We need the points that hold the deck and the battery hood down on the welded aluminium hull of a bomb disposal robot. There are six on each robot, 120 a year.

Datum: the vertical outer face of the hull side, and its top rim. The deck and hood have ears 36 mm wide that reach 22 mm out from that face. One M8 screw passes down through each ear, 11 mm out. It enters our part by 18 mm at the deck and by 20 mm at the hood. The ears must come to rest 2 mm above the rim, because a 3 mm foam gasket lies there and may only be squeezed by a third.

Worst load: 6 kN upward on one screw, when the arm is struck while it points over a corner. The robot works in rain.

The part has to join a welded hull, so I make it of the weldable alloy 5052 and weld it to the side with its top 2 mm above the rim. It then serves as the stop that limits the gasket's squeeze.

It is laser-cut from 20 mm plate, which gives the longer screw its full 20 mm of thread. The outline follows the ears, 36 × 22 mm, with the outer corners rounded to 16 mm. That leaves 7 mm of metal outside the thread.

The weld is a 6 mm fillet, 4.2 mm thick at the throat, along the underside and up both ends to the rim; the top stays clear for the ear and the gasket. 6 kN on an 11 mm lever tips the part about the rim, 18 mm above the underside, so the lower fillet is pulled with 66,000 / 18 = 3,670 N: 3,670 / (36 × 4.2) = 24 MPa. The lift also shears all 72 mm of weld: 6,000 / (72 × 4.2) = 20 MPa. Together that makes 31 MPa, low enough for metal softened by welding. The M8 hole is drilled and tapped after welding, so heat cannot pull it out of place.

The part in FreeCAD (millimetres):

```python
"""Hull lug. y runs outward from the hull side's outer face; z = 0 is the lug's top, 2 mm above the rim."""

import FreeCAD as App
import Part
from FreeCAD import Vector

LUG_OUT = 11
LUG_T = 20


def make_hull_lug():
    lug = Part.makeBox(36, 22, LUG_T, Vector(-18, 0, -LUG_T))
    outer_corners = [
        e for e in lug.Edges
        if abs(e.CenterOfMass.y - 22) < 1e-6 and abs(abs(e.CenterOfMass.x) - 18) < 1e-6
    ]
    lug = lug.makeFillet(16, outer_corners)
    hole = Part.makeCylinder(8 / 2, LUG_T + 2, Vector(0, LUG_OUT, -LUG_T - 1))
    return lug.cut(hole)


result = make_hull_lug()
Part.show(result)
```
